The moulded HDPE tank of a spraying drone comes out of its mould with a plain 88 mm mouth in a flat seat, 106 mm across and 3 mm thick, and it needs a threaded filler neck that is joined to it for good and cannot leak. Measured up from that seat, the screw cap's inside thread (right-hand trapezoidal, 6 mm pitch, 104 mm bore, 107.6 mm at the root) lies between 6 and 16.5 mm, and its flat gasket, 85 mm inside, 104.3 mm outside and 2.5 mm thick, comes down to 19.5 mm. A hand gives the cap about 7 N m, or some 280 N on the gasket, and 1,000 necks a year are wanted.

To weld to the tank, the ring must be HDPE too. It is round all over and the number is low, so I turn it from thick tube and spin-weld it into the mouth. No mould with a threaded core has to be paid for.

A spigot of 87.8 mm, 3 mm long, centres it in the 88 mm mouth, and the broad shoulder above lies on the seat. The bore is 85 mm, like the gasket's.

The thread is 107 mm outside and 103.4 mm at the root, which leaves play in the cap. It ends over a chamfer at the foot, so that no feather edge is left.

A hand cannot squeeze the gasket over its whole face. The lip therefore has one narrow bead, 92 mm in diameter and 0.5 mm wide at its crest, 20 mm above the seat. It presses 0.5 mm into the gasket, a fifth of its thickness.

The part in FreeCAD (millimetres):

```python
"""Neck ring. The filler's thread, spin-welded into the tank's mouth, since the tank's two-part mould cannot release it. z = 0 is the crest of the lip's bead; the tank's seat lies at z = -20"""

import math
import FreeCAD as App
import Part
from FreeCAD import Vector

THREAD_ANGLE = 30  # of the trapezoidal threads
TANK_WALL = 3
NECK_BORE = 85
NECK_RING_H = 20
NECK_MOUTH = 88
LIP_BEAD_D, LIP_BEAD_CREST, LIP_BEAD_ROOT, LIP_BEAD_H = 92, 0.5, 1.9, 1.2  # a narrow bead on the neck squeezes the cap's gasket by a fifth with 280 N, which 7 N m on the cap gives
CAP_PITCH = 6
CAP_THREAD_TOP = -3.5
NECK_THREAD_D, NECK_ROOT_D, NECK_ROOT_W = 107, 103.4, 2.8
THREAD_RUN_OUT = 1.2  # the neck's thread runs into its foot over a chamfer that leaves no feather edge
FLANK = math.tan(math.radians(THREAD_ANGLE / 2))
NECK_FIRST = -NECK_RING_H - CAP_PITCH
NECK_SPIGOT = NECK_MOUTH - 0.2


def turned(profile):
    """Revolves rows of (diameter, station) about Z."""
    points = [Vector(d / 2, 0, s) for d, s in profile]
    face = Part.Face(Part.makePolygon([*points, points[0]]))
    return face.revolve(Vector(0, 0, 0), Vector(0, 0, 1), 360)


def thread_grooves(pitch, root_d, root_w, depth, first, turns):
    """The turns of a right-hand trapezoidal thread's groove about z, which opens outward (depth over 0) or inward and crosses the x axis at first."""
    r, flare = root_d / 2, abs(depth) * FLANK
    points = [Vector(r, 0, -root_w / 2), Vector(r, 0, root_w / 2), Vector(r + depth, 0, root_w / 2 + flare), Vector(r + depth, 0, -root_w / 2 - flare)]
    section = Part.makePolygon([*points, points[0]])
    helix = Part.Wire(Part.makeHelix(pitch, pitch, r).Edges)
    turn = helix.makePipeShell([section], True, True)
    return [turn.translated(Vector(0, 0, first + k * pitch)) for k in range(turns)]


def lip_rows(side):
    """The neck's lip from the crest of its bead outward (1) or inward (-1)."""
    return [(LIP_BEAD_D + side * LIP_BEAD_CREST, 0), (LIP_BEAD_D + side * LIP_BEAD_ROOT, -LIP_BEAD_H), (NECK_ROOT_D - 0.4 if side > 0 else NECK_BORE, -LIP_BEAD_H)]


seat = -NECK_RING_H
neck = turned([*lip_rows(-1)[::-1], *lip_rows(1), (NECK_ROOT_D - 0.4, CAP_THREAD_TOP + 0.5), (NECK_THREAD_D, CAP_THREAD_TOP - 0.5), (NECK_THREAD_D, seat + THREAD_RUN_OUT), (NECK_ROOT_D - 0.4, seat),
               (NECK_SPIGOT, seat), (NECK_SPIGOT, seat - TANK_WALL), (NECK_BORE, seat - TANK_WALL)])
for groove in thread_grooves(CAP_PITCH, NECK_ROOT_D, NECK_ROOT_W, 2.2, NECK_FIRST, 5):
    neck = neck.cut(groove).removeSplitter()

result = neck
Part.show(result)
```
